An L-shaped tray of 3 mm aluminium 5052 holds electronics in a vehicle with no suspension. Its shelf sticks out 265 mm from an upright back leg and would flap at every bump. Two of these parts, one near each end, stiffen the inside corner under the shelf.

- Corner: 90 degrees, with an inner bend radius of 4 mm.
- Load: 0.8 kg on the shelf, its middle 150 mm out, with 10 g shocks. That is 12 N m, shared by the two.
- From 165 mm out, a gearbox comes within 15 mm of the shelf's underside.
- A nut of 11 mm diameter sits on the back leg, 17 mm below the shelf, with its middle 16 mm to the side of this part.
- Dry, inside a sealed hull, up to 80 °C.
- 80 a year.

A thin triangle on edge is stiff where the shelf is weak, and a flat laser-cut piece is all it takes. I cut it from the tray's own alloy and thickness, 3.04 mm 5052, so that it welds without burning through one side first.

It runs 140 mm along the shelf, about half its depth, and stops short of the gearbox. Down the back leg it measures 45 mm. With 6 N m on each, the section beside the leg carries about 7 MPa. Stiffness is the purpose, not strength.

The inner corner is cut off by 4 mm. A sharp corner would ride on the bend and hold the plate off both faces; the cut clears the radius by about 1 mm. Both tips end in 4 mm flats instead of points, which would melt away under the weld.

Being flat and thin, it stays 9 mm clear of the nut beside it.

The model, in CadQuery:

```python
"""Tray gusset.

y and z are the vehicle's: the tray's inside corner lies at y = -24.56, z = 344.96, the shelf runs from it to -y and the back leg to -z.
x = 0 is the middle of the plate's thickness.
"""

import cadquery as cq

T3 = 3.04
R3 = 4
BULKHEADS = (-20, 400)
TRAY_Z = 348
TRAY_BACK = BULKHEADS[0] - T3 / 2
GUSSET_L = 140
GUSSET_H = 45

back, top = TRAY_BACK - T3, TRAY_Z - T3
gusset = (
    cq.Workplane("YZ")  # sketches of y and z
    .polyline(
        [
            (back, top - R3),
            (back - R3, top),
            (back - GUSSET_L, top),
            (back - GUSSET_L, top - 4),
            (back - 4, top - GUSSET_H),
            (back, top - GUSSET_H),
        ]
    )
    .close()
    .extrude(T3 / 2, both=True)
)

result = gusset
```
